Two jaws of a gripper are kept in step by a pinion; this toothed bar links one jaw to it. Make 1,200 a year. X from the pinion axis with the jaw closed, Y from the same axis, Z from the gripper's base; mm.
- Pinion: module 0.5, 16 teeth, 20°, shift 0.3, tip diameter 9.3, Z 9 to 14. Mesh on its −Y side.
- Travel: 24 toward +X.
- Jaw: flat underside at Z 13, X 6 to 35; M2.5 screw at X 18, 2.5 dowels at X 11.5 and 24.5, all at Y −1.5.
- Slot: floor Z 8.5, walls Y ±6.69.
- A second rack works opposite, its tooth tips at Y 3.65.
- The other jaw starts at X −6 when closed and opens toward −X. Over this bar's free end, from Y −3 outward, its underside is relieved to Z 13.3.
- Bronze backing face at Y −6.42, 6 long, opposite the mesh.
- Load: 161 N along the teeth, 59 N away from the pinion. Greased.

The teeth must stay in mesh over the whole 24 mm, though the bar is fixed only at one end. The bar is 56 mm long, with 20 tooth gaps.

At full travel the mesh lies 32 mm beyond the wide end. The web behind the teeth is 1.6 × 4 mm, and 59 N would bend it by 59 × 32³/(3 × 210,000 × 1.43) = 2.1 mm. The back therefore has to slide on the bronze face. It is ground at Y −6.4, 0.02 mm clear.

16MnCr5 is milled from flat bar, toothed and case hardened, which gives hard teeth and a hard back over a tough core. Both flat faces are ground as well.

The wide end reaches Y 2.8. It carries the dowels and the screw, and stays 0.85 mm from the other rack. The screw head sinks into a 2.7 mm counterbore. The 4 mm height leaves 0.5 mm above the slot floor.

The model, in build123d:

```python
"""Rack. Z 0 is its underside, which lies at Z 9 in the gripper; X and Y are the gripper's."""

import math
from build123d import *

EDGE = 0.3
PLAY = 0.04
DRILL_POINT = 140
M2 = 2
M2_5 = 2.5
M3 = 3
CLEARANCE = {M2: 2.2, M2_5: 2.7, M3: 3.4}  # ISO 273 holes
REAM_STOCK, REAM_RUN_OUT = 0.2, 0.7
MODULE, TEETH, SHIFT, PRESSURE_ANGLE, BACKLASH = 0.5, 16, 0.3, 20, 0.025
PITCH_R, TOOTH_PITCH = MODULE * TEETH / 2, math.pi * MODULE
RACK_LINE_Y = -(PITCH_R + SHIFT * MODULE)
RACK_L, RACK_H, RACK_BACK_Y, RACK_GAPS = 56, 4, -6.4, range(-17, 3)
LUG_X, LUG_Y, LUG_R = 8, 2.8, 3  # the rack's wide end
RACK_HOLE_Y, RACK_SCREW_X, DOWEL_XS = -1.5, 18, (11.5, 24.5)
RACK_SEAT_D = 5
RACK_SEAT_L = 2.7
DOWEL_D = 2.5
HANGING = (Align.CENTER, Align.CENTER, Align.MAX)


def point_length(d):
    """Height of a drill's point."""
    return d / 2 / math.tan(math.radians(DRILL_POINT / 2))


def pilot_size(d):
    """The drill that goes before a reamer."""
    return round(d - REAM_STOCK, 1)


def facing(origin, outward):
    """A place on a face, with z pointing out of the metal."""
    return Plane(origin, z_dir=outward).location


class Drilled(BasePartObject):
    """A drilled hole with its point, and a 90 degree countersink out to mouth."""

    def __init__(self, d, depth, mouth=0, mode=Mode.SUBTRACT):
        with BuildPart() as hole:
            Cylinder(d / 2, depth, align=HANGING)
            with Locations((0, 0, -depth)):
                Cone(0, d / 2, point_length(d), align=HANGING)
            if mouth:
                Cone(d / 2, mouth / 2, (mouth - d) / 2, align=HANGING)
        super().__init__(hole.part, mode=mode)


class Reamed(BasePartObject):
    """A countersunk reamed hole with its pilot hole."""

    def __init__(self, d, length, pilot_depth=0):
        with BuildPart() as hole:
            Drilled(pilot_size(d), pilot_depth or length + REAM_RUN_OUT, d + 2 * EDGE, mode=Mode.ADD)
            Cylinder(d / 2, length, align=HANGING)
        super().__init__(hole.part, mode=Mode.SUBTRACT)


tip_y, root_y = RACK_LINE_Y + MODULE, RACK_LINE_Y - 1.25 * MODULE
slope = math.tan(math.radians(PRESSURE_ANGLE))
at_root, at_tip = ((TOOTH_PITCH / 2 + BACKLASH) / 2 + (y - RACK_LINE_Y) * slope for y in (root_y, tip_y))
with BuildPart() as rack:
    with BuildSketch() as plan:
        Polygon((-RACK_L / 2, RACK_BACK_Y), (RACK_L / 2, RACK_BACK_Y), (RACK_L / 2, LUG_Y), (LUG_X, LUG_Y), (LUG_X, tip_y), (-RACK_L / 2, tip_y), align=None)
        fillet(plan.vertices().sort_by_distance((LUG_X, tip_y))[0], LUG_R)
        chamfer(plan.vertices().group_by(Axis.X)[0], EDGE)
    extrude(amount=RACK_H)
    with BuildSketch():
        with Locations(*[(gap * TOOTH_PITCH, 0) for gap in RACK_GAPS]):
            Polygon((-at_root, root_y), (at_root, root_y), (at_tip, tip_y), (-at_tip, tip_y), align=None)
    extrude(amount=RACK_H, mode=Mode.SUBTRACT)
    with Locations(facing((RACK_SCREW_X, RACK_HOLE_Y, 0), (0, 0, -1))):
        CounterBoreHole(CLEARANCE[M2_5] / 2, RACK_SEAT_D / 2, RACK_SEAT_L)
    with Locations(*[(x, RACK_HOLE_Y, RACK_H) for x in DOWEL_XS]):
        Reamed(DOWEL_D + PLAY / 2, RACK_H)

result = rack.part
```
